The rear of a robot's elbow joint, with its drive board and wires, needs a removable white cover that people can brush against and wipe; 800 a year. Taking the housing's rim as datum, the barrel is 94 mm across, a centring lip 89.7 mm across stands 3 mm high, and three bosses level with the top of that lip have M2.5 threads, 7.5 mm deep, on an 83.6 mm circle. A 2 mm foam seal on the rim must end up 1.3 mm thick, and wire loops within 40 mm of the axis, clear of the bosses, reach 8.5 mm above the rim.

PC-ABS is tough enough for knocks and moulds in white, so the cap needs no paint. The skin is 2 mm thick, and the inside, 90 mm at the mouth, slips over the lip with 0.3 mm of play.

The screws go down three wells whose 2 mm floors rest on the bosses. Those floors, not the foam, stop the cap, and its foot then stands 1.3 mm above the rim. The well walls are 1.2 mm, thinner than the skin, to limit sink marks.

The inside roof lies 12.5 mm above the rim, 4 mm over the wires. Outside, a 6 mm bevel with 4 mm radii takes away the hard edge. The wells open outward and the sides have 1° of draft, so a plain two-part mould releases it. The wells are up to 9.5 mm deep and collect dirt unless they are plugged.

CAD program (CadQuery, mm):

```python
"""Elbow cap, in the joint's frame: the housing's rim lies at z = 52.5, and z points out through the cap."""

import math
import cadquery as cq

CLEAR = {2: 2.4, 2.5: 2.9, 3: 3.4, 4: 4.5, 6: 6.6}
LIP = 3  # centres the cap
CAP_WALL, CAP_DRAFT = 2, 1
CAP_BEVEL, CAP_ROUND = 6, 4  # its edge, and both corners of that
CAP_SCREW, CAP_SCREW_INSET, CAP_ANGLE = (2.5, 8), 5.2, 60  # three hold it down on bosses of the housing
WELL, WELL_WALL, WELL_ROUND = 6.5, 1.2, 0.4  # for the cap screws, at the mouth; the floors of the wells are the cap's seat
GASKET_GAP = 1.3


class Joint:
    """One size of joint. Its z runs along the axis toward the cap, from where the branch (along x) crosses it."""

    def __init__(self):
        self.cap_seat, self.cap_circle = self.rim + LIP, self.barrel - 2 * CAP_SCREW_INSET


class ElbowJoint(Joint):
    """J3."""
    barrel, back = 94, 67
    rim = 52.5


ELBOW = ElbowJoint()


def polar(radius, angle):
    return radius * math.cos(math.radians(angle)), radius * math.sin(math.radians(angle))


def circle_of(diameter, count, start=0):
    """Places on a bolt circle."""
    return [polar(diameter / 2, start + k * 360 / count) for k in range(count)]


def cap_holes(j):
    return circle_of(j.cap_circle, 3, CAP_ANGLE)


def cap_skin(j, inset=0):
    """The cap as a solid; with the wall as inset, the room under it."""
    foot, side, top, slope = j.rim + GASKET_GAP, j.barrel - 2 * inset, j.back - inset, math.tan(math.radians(CAP_DRAFT))
    bevel = CAP_BEVEL - inset * (2 - math.sqrt(2))
    crown = side - 2 * (top - bevel - foot) * slope
    floor, mouth = j.cap_seat + CAP_WALL - inset, WELL / 2 + WELL_WALL * inset / CAP_WALL
    depth = j.back + 1 - floor

    skin = (
        cq.Workplane("XZ")
        .polyline([(0, foot), (side / 2, foot), (crown / 2, top - bevel), (crown / 2 - bevel, top), (0, top)])
        .close()
        .revolve(360, (0, 0, 0), (0, 1, 0))
        .edges("%CIRCLE and (not <Z)")
        .fillet(CAP_ROUND - inset)
    )

    well = cq.Solid.makeCone(mouth - depth * slope, mouth, depth)
    wells = (
        cq.Workplane("XY", origin=(0, 0, floor))
        .polarArray(j.cap_circle / 2, CAP_ANGLE, 360, 3)
        .eachpoint(lambda loc: well.moved(loc), True)
    )

    def rounded(edge):
        """The rims of the wells, and on the outside their floors too."""
        c = edge.Center()
        at_well = any(math.hypot(c.x - x, c.y - y) < mouth for x, y in cap_holes(j))
        return at_well and edge.geomType() != "LINE" and (not inset or c.z > floor + 0.01)

    return skin.cut(wells).edges().filter(rounded).fillet(WELL_ROUND)


j = ELBOW

holes = (
    cq.Workplane("XY", origin=(0, 0, j.cap_seat))
    .pushPoints(cap_holes(j))
    .circle(CLEAR[CAP_SCREW[0]] / 2)
    .extrude(CAP_WALL)
)

result = cap_skin(j).cut(cap_skin(j, CAP_WALL)).cut(holes)
```
